- Stiffens the two upright corners beside a cabinet's open service side. 300 a year, two per cabinet.
- Datum: the outer front right corner at the floor; x inward from the side, y back, mm.
- The front sheet fills y = 0 to 2, and its return fills x = 0 to 2 as far as y = 20. A doorway begins at x = 40, and above it a bay opening begins at x = 35, from z = 690.5 to 782.5.
- The removable side panel begins at y = 22.
- Base flanges end at z = 35; the roof's underside is at z = 811.
- Door hinges sit on the front sheet. Their M4 screws are driven from inside the cabinet, at x = 27.5 and z = 130, 140, 550 and 560. The heads are 7 mm across and must seat on the front sheet.
- The rear corner is the mirror image, without hinges or openings.
- The lower hinge pulls with about 440 N, and the roof carries 250 N.

An open folded edge twists easily, and here it carries the door. So the post is an L that closes the corner into a box of 37 x 20 mm: 2 mm DC01, laser-cut, bent, welded in and powder coated.

Its legs are 18 and 35 mm. The short one stands on the front sheet 3 mm from the doorway, which leaves a ledge for the weld. At the bay opening it has no sheet under it: the opening's edge lies at x = 35, level with the leg's inner face. The weld is in stitches, which skip these 92 mm, so the box is not joined there; the hinges sit lower, where it is. The long one ends flush with the return at y = 20, clear of the side panel. At 776 mm long, the post fills the height between base flange and roof.

The hinge screws must reach the front sheet through the box, so the long leg has four 8 mm holes for their 7 mm heads. The holes' edges lie only 1.5 mm from the bend, which would distort them, so they are drilled after bending.

Turned end for end, the same piece fits the rear corner. Its holes are unused there, but one part number serves both.

The model, in CadQuery:

```python
"""Corner post. Welded in, it closes a corner beside the side opening into a box; the hinge screws pass its holes.

Here x runs from the cabinet's left side: the brief's x is WIDTH less this x. y and z are the brief's.
"""

import cadquery as cq

T, R = 2, 2  # thickness and inner bend radius
WIDTH = 381
HEIGHT = 813
FLOOR_GAP = 15
RIM = 20
POST_W, POST_HOLE = 37, 8
DOOR_Z = 345
PIVOT_IN = 6.5
HINGE_SPAN = 420
NECK_X = -21
BLOCK_SCREWS = 10

HINGES = [DOOR_Z + s * HINGE_SPAN / 2 for s in (-1, 1)]
POST_HOLES = [(WIDTH - PIVOT_IN + NECK_X, z + s * BLOCK_SCREWS / 2) for z in HINGES for s in (-1, 1)]

LEFT, RIGHT = WIDTH - POST_W, WIDTH - T

post = (
    cq.Workplane("XY", origin=(0, 0, FLOOR_GAP + RIM))
    .moveTo(LEFT, T)
    .lineTo(LEFT, RIM - T - R)
    .tangentArcPoint((LEFT + T + R, RIM), relative=False)
    .lineTo(RIGHT, RIM)
    .lineTo(RIGHT, RIM - T)
    .lineTo(LEFT + T + R, RIM - T)
    .tangentArcPoint((LEFT + T, RIM - T - R), relative=False)
    .lineTo(LEFT + T, T)
    .close()
    .extrude(HEIGHT - T - FLOOR_GAP - RIM)
)

holes = (
    cq.Workplane("XZ", origin=(0, RIM, 0))
    .pushPoints(POST_HOLES)
    .circle(POST_HOLE / 2)
    .extrude(T)
)

result = post.cut(holes)
```
